- Job: boarded long side of a 1:87 barn, between a stone plinth and the eaves.
- Datum: outer face, mid-length, ground. X along, Y up, depth inward.
- Below: plinth top at Y = 5, 2 mm thick. Behind the joint its lip rises to Y = 6.5 within X ±59.
- Ends: the neighbours slant at 45 degrees from (X ±63, depth 2) to (±64.5, 0.5). This wall closes the corner out to X ±65.
- Above: the roof's underside rises inward at 53.2 degrees from Y = 53 at the outer face, and rests on this wall. Three stops under it, 12 mm long at X = 0 and ±50, hook behind the wall's inner top edge at Y = 55, depth 2. They hang down to Y = 54.4.
- Load: a hand presses inward with 20 N anywhere.
- Must look like boards and battens, unpainted.
- Quantity: 10,000 a year.

The grip sets the thickness. Between plinth and roof the wall spans 48 mm. If 24 mm of its length takes the whole load, 20 x 48 / 4 / (24 x 2² / 6) gives 15 MPa at 2 mm. At 1.5 mm it would be 27 MPa, and HIPS yields near 26.

The panel is injection moulded flat in brown HIPS. Its 47 battens are 1 mm wide and 0.35 mm high, with flanks sloped at 30 degrees so they release.

The top is bevelled to the roof, so the slope lies on a face and not on an edge. A rib of 1.2 x 1.5 mm stiffens the long top. It ends at Y = 52.1, below the stops, and has a 0.25 mm radius at its root.

All four edges are joints, so the gate needs another place. It goes on a 5 mm tab on the back at X = 20, between two stops.

CAD program (FreeCAD, mm):

```python
"""Barn wall."""

import math

import FreeCAD as App
import Part
from FreeCAD import Vector

width, length = 80, 130
plinth = 5
eave = 53
ridge = 106.5
rise = (ridge - eave) / (width / 2)
wall = 2
land = 0.5  # blunt tip of each mitre; the long walls' tips cover the gables' ends
lap = 1.5
play = 0.12
wall_top = eave + (wall - land) * rise
draft = 1
rib_height = 1.5
rib_root = 0.25
stiffener = 1.2  # width of the rib along a long wall's top, and of a gate tab
gate_seat = 5
gate_at = 20  # their place along the long walls
batten_width, batten_height, batten_flank = 1, 0.35, 30
batten_span, batten_short = 76, 0.6
lower_battens = 29
side_battens = 47  # their number
batten_pitch = batten_span / (lower_battens - 1)


def sunk(size, place, top, depth, angle=draft):
    """A rectangular block that hangs from a level and narrows downward."""
    x, y = size[0] / 2, size[1] / 2
    inset = depth * math.tan(math.radians(angle))
    block = Part.makeWedge(
        -x, 0, -y, inset - y, inset - x,
        x, depth, y, y - inset, x - inset,
    )
    return block.rotated(Vector(), Vector(1, 0, 0), -90).translated(Vector(*place, top))


def panel(span, bottom, top, covers=False):
    """A plain wall with mitred ends. One that covers has its tips run on to the corner."""
    tip = span / 2 - land
    end = [(span / 2 - wall, -wall), (tip, -land)]
    end += [(span / 2, -land), (span / 2, 0)] if covers else [(tip, 0)]
    outline = end + [(-x, z) for x, z in reversed(end)]
    wire = Part.makePolygon([Vector(x, bottom, z) for x, z in outline + outline[:1]])
    return Part.Face(wire).extrude(Vector(0, top - bottom, 0))


def battens(count, step, bottom, top):
    """A row of upright battens with a square foot and a round head."""
    side, shoulder = batten_width / 2, top - batten_width / 2
    inset = batten_height * math.tan(math.radians(batten_flank))
    shaft = Part.makeWedge(
        -side, 0, -shoulder, -shoulder, inset - side,
        side, batten_height, -bottom, -bottom - inset, side - inset,
    ).rotated(Vector(), Vector(1, 0, 0), 90)
    head = Part.makeCone(
        side, side - inset, batten_height, Vector(0, shoulder, 0), Vector(0, 0, 1), 180
    )
    batten = shaft.fuse(head).removeSplitter()
    return [batten.translated(Vector((i - (count - 1) / 2) * step, 0, 0)) for i in range(count)]


bottom = plinth

bevel = Part.Face(
    Part.makePolygon(
        [
            Vector(-length, eave, 0),
            Vector(-length, wall_top, land - wall),
            Vector(-length, wall_top, 0),
            Vector(-length, eave, 0),
        ]
    )
).extrude(Vector(2 * length, 0, 0))
body = panel(length, bottom, wall_top, covers=True).cut(bevel)

# stiffening rib
rib_length, rib_at = length - 6 * wall, eave - lap
body = body.fuse(sunk((rib_length, stiffener), (0, rib_at), -wall, rib_height)).removeSplitter()
root = App.BoundBox(
    -rib_length / 2 - play, rib_at - stiffener, -wall - play,
    rib_length / 2 + play, rib_at + stiffener, -wall + play,
)
body = body.makeFillet(rib_root, [e for e in body.Edges if root.isInside(e.CenterOfMass)])

# gate tab, free under the roof
body = body.fuse(sunk((gate_seat, stiffener), (gate_at, wall_top - stiffener / 2), -wall, rib_height))
body = body.multiFuse(battens(side_battens, batten_pitch, bottom + play, eave - batten_short))

result = body.removeSplitter()
Part.show(result)
```
